Sixty thousand kettles a year need a hinged cap that closes the spout and forms the outer half of its whistle. Taking the centre of the spout's rim as datum, the rim is 35.6 mm across with a lip reaching 20.5 mm forward; the hinge is a 3 mm screw 38 mm behind and 2 mm above, in a handle window 10.5 mm wide whose top stops the cap 53° open. A push rod with a 6.3 mm fork, sliding 8 mm at 16° to the rim's axis, drives the cap about 9 mm behind the hinge, with 7.5 N to hold it shut and up to 20 N from the thumb. Inside, the cap must grip a 0.5 mm plate, 30.7 mm across, whose 6.5 mm steam hole lies 2 mm below the rim; the whistle needs a second hole in line, 5 to 9 mm beyond.

Crown, arm, hinge and tail in one piece call for die casting, here in aluminium A380, polished. A teardrop outline, 41 by 44 mm, covers the lip as well as the round rim. Outside 16.3 mm radius the underside is a plain flat land, and it seals metal on metal.

The tail ends in a 6 mm round lobe, 9 mm from the hinge, that can roll and slide in the fork. Its arc turns the 8 mm stroke into 53°. The arm is 10 mm wide to pass the window, and is cored out by a 4 mm pocket, leaving two ears on the hinge with a drilled 3.1 mm hole.

The whistle hole is 5.5 mm, at the bottom of a dimple that brings it within 7.7 mm of the plate's hole. The crown is about 1.8 mm thick.

Six lugs, 4 mm wide, are staked 0.45 mm over the plate's edge. They sit 0.6 mm above the land, so the staking tool never touches the seal. A380 bends little, so the lugs are thin, 0.5 mm, and need a staking trial.

The model, in CadQuery:

```python
"""Cap."""

from math import acos, asin, atan2, cos, degrees, radians, sin, sqrt, tan
import cadquery as cq

CAP_R, NOSE_REACH, NOSE_R, NOSE_BLEND, CAP_EDGE = 20.5, 23.5, 7, 14, 0.8
CAP_H, CROWN_R, CROWN_SHIFT, CAP_DRAFT = 10, 48, 1, 2
DIMPLE_D = 12
DIMPLE_DEPTH = 2.5
WHISTLE_D = 5.5
ARM_W, ARM_DRAFT, ARM_KNEE, ARM_END = 10, 1, cq.Vector(-16.5, 12.5), cq.Vector(-3, 9.7)
HUB, HUB_HOLE = cq.Vector(-38, 2), 3.1
CAP_WALL, HUB_R, POCKET_W, POCKET_R, POCKET_SLOPE, POCKET_TOP = 1.8, 5.2, 4, 3, 50, 9
TAIL_L, TAIL_RISE, TAIL_T, LOBE_R = 9, 10, 4, 3  # tail that the button drives
PLATE_T = 0.5
PLATE_R = 13.9
PLATE_RIM = 15.5
PLATE_SEAT = 1.6
LAND_R = 16.3  # outside this the cap's face lies flat on the spout, and no tool touches it
LUGS, LUG_W, LUG_T, STAKE_LAP = 6, 4, 0.5, 0.6  # staked over the plate, sunk inside the land


def spoke(length, angle):
    return cq.Vector(length * cos(radians(angle)), length * sin(radians(angle)))


LOBE = HUB + spoke(TAIL_L, 180 - TAIL_RISE)
CROWN_CENTRE = (CROWN_SHIFT, 0, CAP_H - CROWN_R)


def arm_outline():
    """The cap's arm from the side: knee, hub, and the tail with its round lobe."""
    to_knee = ARM_KNEE - HUB
    ridge = degrees(atan2(to_knee.y, to_knee.x) + acos(HUB_R / to_knee.Length))
    tail = 180 - TAIL_RISE
    at_hub = degrees(asin(TAIL_T / 2 / HUB_R))  # half the tail's width, as an angle
    at_lobe = degrees(asin(TAIL_T / 2 / LOBE_R))
    start = cq.Vector(HUB.x + sqrt(HUB_R**2 - HUB.y**2), 0)
    lobe_top = LOBE + spoke(LOBE_R, -TAIL_RISE + at_lobe)
    lobe_bottom = LOBE + spoke(LOBE_R, -TAIL_RISE - at_lobe)
    hub_bottom = HUB + spoke(HUB_R, tail + at_hub)
    return (
        cq.Workplane("XZ")
        .polyline([start, (ARM_END.x, 0), ARM_END, ARM_KNEE, HUB + spoke(HUB_R, ridge)])
        .threePointArc(HUB + spoke(HUB_R, (ridge + tail - at_hub) / 2), HUB + spoke(HUB_R, tail - at_hub))
        .lineTo(lobe_top.x, lobe_top.y)
        .threePointArc(LOBE + spoke(LOBE_R, tail), lobe_bottom)
        .lineTo(hub_bottom.x, hub_bottom.y)
        .threePointArc(HUB + spoke(HUB_R, -90), start)
        .close()
    )


def drafted(outline, width, draft):
    """A side outline of the cap, given this width at z = 0 and narrowing upward."""
    z = 2 * CAP_H
    low = width / 2 + z * tan(radians(draft))
    high = width / 2 - z * tan(radians(draft))
    wedge = (
        cq.Workplane("YZ", origin=(2 * HUB.x, 0, 0))
        .polyline([(-low, -z), (low, -z), (high, z), (-high, z)])
        .close()
        .extrude(-2 * HUB.x)
    )
    return outline.extrude(width, both=True).intersect(wedge)


def arm_pocket():
    """Cores the arm out from below, and leaves two ears on the pivot."""
    roof = HUB + spoke(POCKET_R, 90 + POCKET_SLOPE)
    heel = roof - spoke(TAIL_L, POCKET_SLOPE)
    side = (
        cq.Workplane("XZ")
        .polyline([
            heel,
            (heel.x, -HUB_R),
            (-CAP_R - 0.2, -HUB_R),
            (-CAP_R - 1, POCKET_TOP),
            (HUB.x, HUB.y + HUB_R - CAP_WALL),
            roof,
        ])
        .close()
    )
    return drafted(side, POCKET_W, CAP_DRAFT).edges().fillet(0.6)


def crown(radius):
    return cq.Workplane("XZ", origin=CROWN_CENTRE).sphere(radius)


def whistle_chamber():
    funnel = cq.Solid.makeCone(
        WHISTLE_D / 2 + 1,
        DIMPLE_D / 2 + 2.5,
        DIMPLE_DEPTH + 1,
        pnt=cq.Vector(0, 0, CAP_H - CAP_WALL - DIMPLE_DEPTH),
    )
    return (
        cq.Workplane("XY")
        .circle(PLATE_R)
        .extrude(CAP_H, taper=CAP_DRAFT + 1)
        .intersect(crown(CROWN_R - CAP_WALL))
        .faces("%SPHERE")
        .edges()
        .fillet(1)
        .cut(funnel)
        .union(cq.Workplane("XY").circle(PLATE_RIM).extrude(PLATE_SEAT))
        .union(cq.Workplane("XY").circle(LAND_R).extrude(PLATE_SEAT - PLATE_T))
    )


def cap_plan():
    """A teardrop, to cover the pouring lip."""
    nose = cq.Vector(NOSE_REACH - NOSE_R, 0)
    to_cap, to_nose = CAP_R + NOSE_BLEND, NOSE_R + NOSE_BLEND
    x = (to_cap**2 - to_nose**2 + nose.x**2) / (2 * nose.x)
    blend = cq.Vector(x, sqrt(to_cap**2 - x**2))
    on_cap = blend * (CAP_R / to_cap)
    on_nose = nose + (blend - nose) * (NOSE_R / to_nose)
    return (
        cq.Workplane("XY")
        .moveTo(on_cap.x, on_cap.y)
        .threePointArc((-CAP_R, 0), (on_cap.x, -on_cap.y))
        .tangentArcPoint((on_nose.x, -on_nose.y), relative=False)
        .threePointArc((NOSE_REACH, 0), (on_nose.x, on_nose.y))
        .tangentArcPoint((on_cap.x, on_cap.y), relative=False)
        .close()
    )


def cap_casting():
    arm = drafted(arm_outline(), ARM_W, ARM_DRAFT).cut(arm_pocket())
    dimple = cq.Solid.makeCone(
        WHISTLE_D / 2,
        DIMPLE_D - WHISTLE_D / 2,
        2 * DIMPLE_DEPTH,
        pnt=cq.Vector(0, 0, CAP_H - DIMPLE_DEPTH),
    )
    whistle = (
        cq.Workplane("XY", origin=(0, 0, CAP_H - DIMPLE_DEPTH))
        .circle(WHISTLE_D / 2)
        .extrude(CAP_H / 2, both=True)
    )
    return (
        cap_plan()
        .extrude(CAP_H + 1, taper=CAP_DRAFT)
        .intersect(crown(CROWN_R))
        .faces("%SPHERE")
        .edges()
        .fillet(CAP_EDGE)
        .union(arm)
        .cut(whistle_chamber())
        .cut(dimple)
        .cut(whistle)
    )


def lugs(reach, height):
    """The lugs round the whistle plate, reaching in to this radius."""
    seat = (0, 0, PLATE_SEAT - PLATE_T)
    ring = cq.Workplane("XY", origin=seat).circle(LAND_R).circle(reach).extrude(-height)
    return (
        cq.Workplane("XY", origin=seat)
        .polarArray(LAND_R, 180 / LUGS, 360, LUGS)
        .rect(LUG_W, LUG_W)
        .extrude(-height)
        .intersect(ring)
    )


pivot = cq.Workplane("XZ", origin=(HUB.x, 0, HUB.y)).circle(HUB_HOLE / 2).extrude(ARM_W, both=True)

result = cap_casting().union(lugs(PLATE_RIM - STAKE_LAP, LUG_T)).cut(pivot)
```
